A log grapple closes by pushing on this cylinder rod with 159 kN, or 223 kN in a shock, and opens by pulling with 97 kN. Pinned at both ends, the cylinder is 1,110 mm long when run out.

Datum is the piston's rod-side face.
- Piston: 50 mm long, bored 45 mm for the first 14 mm, then threaded M42 × 2. No oil may leak between it and the rod.
- Gland: its guide and seals fit a 56 mm rod.
- Eye: a flat, 507 mm from the datum, to which the rod is joined for good.
- Base cap: has a pocket 30 mm in diameter and 28 mm deep. With the jaws open, its mouth is 2 mm beyond the piston. Use it to slow the last of the opening stroke.

It runs outdoors among bark and grit. 150 a year.

A 56 mm rod over the full 1,110 mm buckles at about 580 kN, 2.6 times the shock load. That is by Johnson's formula with a yield of 305 MPa for normalised C45, for at a slenderness of 79 the rod would yield before it reached Euler's load. C45 can be induction-hardened, ground and hard-chromed, which the seals and the grit both call for, and friction-welded to the eye over its full section.

The piston seats on a shoulder, centred by a 45 mm seat with a groove for a 40 × 3 O-ring, and screws on M42 × 2. In opening it pulls through the thread. The relief behind the thread is the thinnest place at 39 mm, where 97 kN makes 81 MPa.

Beyond the piston the rod goes on as an 18 mm spear, 29.84 mm in diameter. It enters the pocket for the last 16 mm and leaves the oil a gap of 0.08 mm all round. A slight taper over its first 5 mm closes the gap gradually. Spear and piston seat are turned in one chucking, so the spear finds the pocket.

The part in CadQuery (millimetres):

```python
"""Rod."""

from math import hypot, radians, sin
import cadquery as cq

PIVOT_X = 450
ROD_PIN_AT = (-120, 36)             # wide jaw: rod eye and both links
BASE_PIN_AT = (-105, 52)            # narrow jaw: cylinder base
TIP_AT, TIP_LEAN = (738, -706), 17              # leading edge; degrees from plumb
TIP_T = 15
TIP_BEVEL = 8
ROD_D = 56
EYE_FLAT = 40
CAP_T = 32
CAP_SPIGOT = 4
CUSHION_D, CUSHION_PLAY, SPEAR_L, SPEAR_TAPER, SPEAR_TAPER_L = 30, 0.16, 18, 0.5, 5
RESERVE = 2                                                     # left behind the piston when the jaws are on their stops
PISTON_L = 50
PISTON_THREAD = 42
PISTON_SEAT_D = 45
PISTON_SEAT_L = 14
ROD_RING_Z, ROD_RING_W, ROD_RING_D = -6, 4, 40.2                        # O-ring 40x3
ROD_RELIEF_D, CYL_RELIEF_W = 39, 4
BARREL_S = EYE_FLAT + CAP_T
ROD_TAIL = PISTON_L + SPEAR_L
PISTON_S = BARREL_S + CAP_SPIGOT + RESERVE + PISTON_L
PIVOT_Z = (TIP_T - TIP_BEVEL) * sin(radians(TIP_LEAN)) - TIP_AT[1]
ROD_PIN = (PIVOT_X + ROD_PIN_AT[0], PIVOT_Z + ROD_PIN_AT[1])
BASE_PIN = (-PIVOT_X - BASE_PIN_AT[0], PIVOT_Z + BASE_PIN_AT[1])
CYL_L = hypot(ROD_PIN[0] - BASE_PIN[0], ROD_PIN[1] - BASE_PIN[1])
ROD_L = CYL_L - EYE_FLAT - PISTON_S


def section(points):
    """Half the section (r, z) of a round piece."""
    return cq.Workplane("XZ").polyline(points).close()


def groove(r, floor_d, z, width):
    """The four corners of a groove about z, in rising order."""
    return [(r, z - width / 2), (floor_d / 2, z - width / 2), (floor_d / 2, z + width / 2), (r, z + width / 2)]


def rod_outside():
    """From the cushion's spear to the end that is welded; z = 0 is the shoulder that the piston seats on."""
    thread, seat, r, spear = PISTON_THREAD / 2, PISTON_SEAT_D / 2 - 0.025, ROD_D / 2, (CUSHION_D - CUSHION_PLAY) / 2
    step = 1 - PISTON_SEAT_L
    return [(spear - SPEAR_TAPER, -ROD_TAIL), (spear, SPEAR_TAPER_L - ROD_TAIL), (spear, -PISTON_L), (thread - 1.5, -PISTON_L), (thread, 1.5 - PISTON_L),
            *groove(thread, ROD_RELIEF_D, step - CYL_RELIEF_W / 2, CYL_RELIEF_W)[:3],
            (seat - 1, step), (seat, step + 1), *groove(seat, ROD_RING_D, ROD_RING_Z, ROD_RING_W), (seat, 0), (r - 1, 0), (r, 3), (r, ROD_L)]


result = section([(0, -ROD_TAIL), *rod_outside(), (0, ROD_L)]).revolve(360, (0, 0), (0, 1))
```
